A sensor housing on a finger linkage needs its lid. The housing is a box with an open underside, and an angle sensor's board hangs in slots inside it.

Coordinates: x = 0 at the housing's front end, and the box runs toward −x; z = 0 on its middle; mm.

- Open face: z = −7, 14 wide, back to x = −30. The hollow inside is 9.6 wide, from x = −9 to −23.
- Board: 1 thick, chip face at x = −10.5, lower edge at z = −5. It can slide down out of its slots unless the lid holds it.
- Pilot holes for 1.6 screws at (−6.5, −4.4) and (−25.5, −4.4).
- A plug on the board's back sends a six-way ribbon out through the lid, centred on x = −12.4. The plug needs 7 × 2.2.
- Rubber is cast round the ribbon there, and must take a pull without reaching the crimps.
- The lid comes off for repairs. Twenty a year.

Nothing loads this lid but a tug on the ribbon, so a flat ABS print, made on its outer face, is enough. It is 28 × 14 mm and 3 mm thick. That thickness leaves 1.5 mm under the sunk screw heads, and gives the rubber something to grip.

Two features stand up inside. A rib 2 mm high ends at the board's lower edge and keeps it up in its slots. A lip 1 mm high at the back drops into the hollow. Both are 9.3 mm wide in a 9.6 mm opening, so they place the lid before its screws go in.

The ribbon's window is 7 × 2.2 mm at the outer face, widens to 9 mm over the first 1.5 mm inward, and keeps that width to the inner face. Cast rubber fills only the dovetail, and passes a pull to the lid. Just 3 mm of straight ribbon lies between the rubber and the plug, so if the window narrowed again behind the rubber, lifting the lid would pull on the crimps. Instead the lid slides off outward over the rubber, which stays on the ribbon. For this, coat the window with a release wax that is safe on ABS before casting, and keep the wax off the ribbon. With no bond to the lid, only the dovetail's slopes hold a pull. They come in by 1 mm a side, because soft rubber squeezes past 0.5 mm too easily. Try the grip on a spare lid and ribbon first. For a repair, press the rubber inward until it lets go, take out the screws and slide the lid away along the ribbon. Both screws lie on one side, where the pilot holes are, and the lip and rib keep the other side from shifting.

The part in build123d (millimetres):

```python
"""Housing lid."""

from build123d import *

Y = Vector(0, 1, 0)
Z = Vector(0, 0, 1)
ON_BASE = (Align.CENTER, Align.CENTER, Align.MIN)
SLIP = 0.15  # a side, in printed sockets
MAGNET_H = 1.5
MAGNET_SEAT = 1
SMALL_CLEAR = 1.8
SMALL_HEAD_ROOM = 3.3
SMALL_SINK = 1.5
ENCODER_W, ENCODER_L, ENCODER_T, ENCODER_EDGE = 11, 10, 1, 0.7
CHIP_ROOM = 1.5  # magnet to board: the chip and its air gap
SOCKET_H = 1.75
PLUG_WINDOW_W, PLUG_WINDOW_H = 7, 2.2  # lets a plug through a wall
LEAD_LEVEL = ENCODER_T + SOCKET_H / 2  # a lead's middle over the chip's side of its board
WINDOW_SILL, WINDOW_HEAD = LEAD_LEVEL - PLUG_WINDOW_H / 2, LEAD_LEVEL + PLUG_WINDOW_H / 2
BOOT_ROOT = 1.5
BOOT_KEY_W = 9  # the slopes hold the rubber without a bond
MAGNET_PROUD = MAGNET_H - MAGNET_SEAT
HOUSING_W = 14
CAP_SPIGOT_L = 4
SHAFT_HEAD_L = 4.5
ROLL_BOARD = CAP_SPIGOT_L + SHAFT_HEAD_L + MAGNET_PROUD + CHIP_ROOM
HOUSING_ROOM = 23
LID_T, LID_SCREW_Y, LID_FRONT_SCREW, LID_BACK_SCREW = 3, 4.4, 6.5, 3.5
HOUSING_LID = (1, 29)


def both(size):
    return (-size / 2, size / 2)


def block(xs, ys, zs, mode=Mode.ADD):
    """A box between two values of each coordinate."""
    with Locations(tuple((a + b) / 2 for a, b in (xs, ys, zs))):
        Box(*(abs(b - a) for a, b in (xs, ys, zs)), mode=mode)


def bore(at, way, d, depth, lead=0, point=False):
    """A hole from a face along way, with a lead-in at its mouth, and a drill's point if asked."""
    with Locations(Plane(at, z_dir=way)):
        Cylinder(d / 2, depth, align=ON_BASE, mode=Mode.SUBTRACT)
        if lead:
            Cone(d / 2 + lead, d / 2, lead, align=ON_BASE, mode=Mode.SUBTRACT)
        if point:
            with Locations((0, 0, depth)):
                Cone(d / 2, 0, 0.3 * d, align=ON_BASE, mode=Mode.SUBTRACT)


def screw_seat(at, way, clear, length, head_room, sink):
    """A counterbored clearance hole."""
    bore(at, way, clear, length)
    bore(at, way, head_room, sink)


def boot_key(face):
    """The dovetail behind a lead's window. z of the face points out of the wall, and x lies across the ribbon."""
    with BuildSketch(Plane(face.origin, x_dir=face.x_dir, z_dir=-face.y_dir)) as key:
        Polygon((-BOOT_KEY_W / 2, -BOOT_ROOT), (BOOT_KEY_W / 2, -BOOT_ROOT), (PLUG_WINDOW_W / 2, 0), (-PLUG_WINDOW_W / 2, 0), align=None)
    return key.sketch


def keyed_window(face):
    extrude(boot_key(face), PLUG_WINDOW_H / 2, both=True, mode=Mode.SUBTRACT)


def lid_screws(span):
    return [-LID_FRONT_SCREW, LID_BACK_SCREW - span[1]]


def plug_window(zs):
    """The way for one of a roll encoder's two leads."""
    block((-ROLL_BOARD - WINDOW_HEAD, -ROLL_BOARD - WINDOW_SILL), both(PLUG_WINDOW_W), zs, Mode.SUBTRACT)


def roll_window(z):
    return Plane((-ROLL_BOARD - LEAD_LEVEL, 0, z), x_dir=Y, z_dir=(0, 0, z))


width = HOUSING_W
room = HOUSING_ROOM
span = HOUSING_LID
side = -1

under = -width / 2 - LID_T
inside = both(ENCODER_W - 2 * ENCODER_EDGE - 2 * SLIP)
with BuildPart() as lid:
    block((-span[1], -span[0]), both(width), (under, -width / 2))
    chamfer(lid.edges().group_by(Axis.Z)[0], 0.5)
    block((-ROLL_BOARD - WINDOW_SILL, CHIP_ROOM - ROLL_BOARD - SLIP), inside, (-width / 2, -ENCODER_L / 2))
    block((SLIP - room, 1.5 - room), inside, (-width / 2, 1 - width / 2))
    plug_window((under, -width / 2))
    keyed_window(roll_window(under))
    block((-ROLL_BOARD - WINDOW_HEAD, -ROLL_BOARD - WINDOW_SILL), both(BOOT_KEY_W), (under + BOOT_ROOT, -width / 2), Mode.SUBTRACT)  # lets the lid off over the rubber; wax the window before casting
    for x in lid_screws(span):
        screw_seat((x, side * LID_SCREW_Y, under), Z, SMALL_CLEAR, LID_T, SMALL_HEAD_ROOM, SMALL_SINK)

result = lid.part
```
